Light in this rev counter comes from a bulb behind the dial and escapes forward only through the ring-shaped gap between the dial, 74 mm across, and the case wall, 78.4 mm inside. Design the piece that turns that light back onto the scale.

Datum is the front face of the case's flange. The dial's face is 6.6 mm behind it. The case's bore flares forward to the flange on a 2 mm radius. A rubber gasket, 78 mm inside and 89 outside, lies across the datum face and must seal on the flange itself, so nothing may stand proud of that face. The gasket may hold your part.

The scale reaches a radius of 32.5 mm and must stay visible. The pointer sweeps to radius 30, 3.4 mm behind the datum. No load beyond vibration. 40,000 a year.

A thin ring in the mouth of the case is enough, facing the gap. I press it from 0.5 mm DC01 and paint it light grey, so that it scatters the light instead of mirroring the bulb.

The outside is 79.8 mm. At that size its edge rests in the flare of the case's mouth with its front flush with the flange, and the gasket still seals on the flange. The gasket also laps the ring's rim by 0.9 mm and holds it there, so it needs no fastening.

The bore is 68 mm: it covers the gap from in front and leaves 1.5 mm round the scale. Flat, so narrow a ring would be floppy. A step 1 mm high near the bore stiffens it, with 1.5 mm bend radii that a shallow draw forms easily. The whole ring is 1.5 mm deep and stays outside the pointer's sweep. The window is punched last, so its edge isn't stretched.

CAD program (FreeCAD, mm):

```python
"""Reflector. Its flat faces the gap round the dial and scatters the lamp's light on the scale; a low step stiffens it."""

import math

import FreeCAD as App
import Part
from FreeCAD import Vector

REFLECTOR_D, REFLECTOR_T, REFLECTOR_H, REFLECTOR_BORE, REFLECTOR_R = 79.8, 0.5, 1, 68, 1.5

rim = REFLECTOR_D
bore = REFLECTOR_BORE

step = REFLECTOR_BORE / 2 + REFLECTOR_H

# The step rises at 45 degrees between two bends; each bend's two arcs share a centre
tangent = REFLECTOR_R * math.tan(math.radians(22.5))
foot = Vector(step + REFLECTOR_H + tangent, 0, REFLECTOR_R)
head = Vector(step - tangent, 0, REFLECTOR_H - REFLECTOR_R)

# Directions from a bend's centre to the start, middle and end of its arcs
upright, halfway, diagonal = [
    Vector(math.sin(math.radians(a)), 0, math.cos(math.radians(a))) for a in (0, 22.5, 45)
]


def line(start, end):
    return Part.LineSegment(start, end).toShape()


def bend(centre, radius):
    """Arc from the flat to the slope; a negative radius puts it below the centre."""
    points = [centre + direction * radius for direction in (upright, halfway, diagonal)]
    return Part.Arc(*points).toShape(), points[0], points[2]


foot_under, foot_under_flat, foot_under_slope = bend(foot, -REFLECTOR_R)
head_under, head_under_flat, head_under_slope = bend(head, REFLECTOR_R)
foot_top, foot_top_flat, foot_top_slope = bend(foot, -(REFLECTOR_R - REFLECTOR_T))
head_top, head_top_flat, head_top_slope = bend(head, REFLECTOR_R + REFLECTOR_T)

rim_under = Vector(rim / 2, 0, 0)
rim_top = Vector(rim / 2, 0, REFLECTOR_T)
bore_under = Vector(bore / 2, 0, REFLECTOR_H)
bore_top = Vector(bore / 2, 0, REFLECTOR_H + REFLECTOR_T)

profile = Part.Wire([
    # underside, from the rim to the bore
    line(rim_under, foot_under_flat),
    foot_under,
    line(foot_under_slope, head_under_slope),
    head_under,
    line(head_under_flat, bore_under),
    # upper side, back to the rim
    line(bore_under, bore_top),
    line(bore_top, head_top_flat),
    head_top,
    line(head_top_slope, foot_top_slope),
    foot_top,
    line(foot_top_flat, rim_top),
    line(rim_top, rim_under),
])

result = Part.Face(profile).revolve(Vector(0, 0, 0), Vector(0, 0, 1), 360)
Part.show(result)
```
